Each drive of our robot vacuum cleaner needs a shaft that carries a driving gear and two wheels, one on either side of the gearcase.

Positions run outward from the gearcase's joint face.
- Bronze bushes with a 5.06 bore lie from -15 to -10 and from -2.4 to 2.6.
- The gear sits from 2.8 to 10, the main wheel's hub from 10.1 to 17, the inner wheel's hub from -21 to -15.2. All three have a 4.96 bore with a flat 1.79 from the centre.
- The wheels' outer faces are at 20.6 and -23.6; stay within them.

Torque reaches 0.3 N m, and speed 80 rpm. The main wheel, centred at 11.5, bears 20 N on a bump. Nothing may work its way off the shaft. Floors can be damp and hair gets everywhere. With two per robot, plan for 200,000 a year.

Damp floors and bare ends call for a steel that doesn't rust, and 303 also cuts freely. The shaft is 5 mm bar, turned at both ends. The part between the hubs is ground to run in the bushes with 0.06 of play.

On a bump the bending moment at the middle of the outer bush is 20 N × 11.4 mm = 228 N mm. Even on the flatted section, with about 10 mm³, that would be 23 MPa, and 0.3 N m of torque adds about 18 MPa of shear at the flat. Both are small for this steel.

Two flats, 1.8 from the centre, drive the hubs. One runs from 2.8 to the outer end, the other from -15.2 to the inner end. Both face the same way. The bores are slightly tighter than the shaft, so the hubs press on without rattle.

A groove 0.7 wide and 3.2 across lies just beyond each wheel's hub and takes a standard clip. The grooves lie outside the hubs, where no torque passes. The shaft is 42.6 long, with 0.4 chamfers to start the hubs.

The model, in build123d:

```python
"""Axle."""

import math
from build123d import *

DRAFT = 0.6
AXLE_D = 5
AXLE_FLAT = 1.8
CLIP_AT = (-21.1, 17.1)
CLIP_GROOVE = 3.2
AXLE_END = 1.5
FLAT_AT = (-15.2, 2.8)
GROOVE_W = 0.7
AXLE_CHAMFER = 0.4
AXLE_ENDS, AXLE_GROOVES = (CLIP_AT[0] - GROOVE_W - AXLE_END, CLIP_AT[1] + GROOVE_W + AXLE_END), (CLIP_AT[0] - GROOVE_W, CLIP_AT[1])


def rect(x0, x1, y0, y1, r=0):
    with BuildSketch() as sketch, Locations(((x0 + x1) / 2, (y0 + y1) / 2)):
        RectangleRounded(abs(x1 - x0), abs(y1 - y0), r) if r else Rectangle(abs(x1 - x0), abs(y1 - y0))
    return sketch.face()


def outline(corners):
    """A polygon; a third number rounds that corner."""
    with BuildSketch() as sketch:
        Polygon(*[corner[:2] for corner in corners], align=None)
        for x, y, r in (corner for corner in corners if len(corner) == 3):
            fillet(sketch.vertices().sort_by_distance((x, y, 0))[0], r)
    return sketch.face()


def pad(faces, z0, z1, draft=None, mode=Mode.ADD):
    """Extrudes outlines from z0 to z1. Walls over 3 high lean in by the draft."""
    angle, root = DRAFT * (abs(z1 - z0) > 3.01) if draft is None else draft, Plane((0, 0, z0), z_dir=(0, 0, z1 - z0))
    faces = [Pos(0, 0, z0) * face for face in (faces if isinstance(faces, list) else [faces])]
    if not angle:
        return extrude(faces, abs(z1 - z0), dir=root.z_dir, mode=mode)
    prisms = [Solid.extrude(face, (0, 0, z1 - z0)) for face in faces]
    return add([prism.draft(prism.faces() - prism.faces().filter_by(Plane.XY), root, angle) for prism in prisms], mode=mode)


def pocket(faces, z0, z1, draft=None):
    return pad(faces, z0, z1, draft, Mode.SUBTRACT)


def turned(section, at=(0, 0), mode=Mode.ADD):
    """Revolves a section (radius, z) about an upright axis."""
    face = outline(section) if isinstance(section, list) else section
    return revolve(Pos(*at) * (Plane.XZ * face), Axis((*at, 0), (0, 0, 1)), mode=mode)


def posts(places, d, root, tip, draft=None, mode=Mode.ADD):
    """Round posts that are d across at their tip."""
    high = abs(tip - root)
    flare = high * math.tan(math.radians(DRAFT * (high > 3.01) if draft is None else draft))
    planes = [Plane((*at[:2], root), z_dir=(0, 0, tip - root)) for at in places]
    add([Solid.make_cone(d / 2 + flare, d / 2, high, plane) if flare else Solid.make_cylinder(d / 2, high, plane) for plane in planes], mode=mode)


with BuildPart() as axle:
    posts([(0, 0)], AXLE_D, *AXLE_ENDS, 0)
    chamfer(axle.edges().filter_by(GeomType.CIRCLE), AXLE_CHAMFER)
    for z in AXLE_GROOVES:
        turned(rect(CLIP_GROOVE / 2, AXLE_D, z, z + GROOVE_W), mode=Mode.SUBTRACT)
    for start, end in zip(FLAT_AT, AXLE_ENDS):
        pocket(rect(AXLE_FLAT, AXLE_D, -AXLE_D, AXLE_D), start, end, 0)

result = axle.part
```
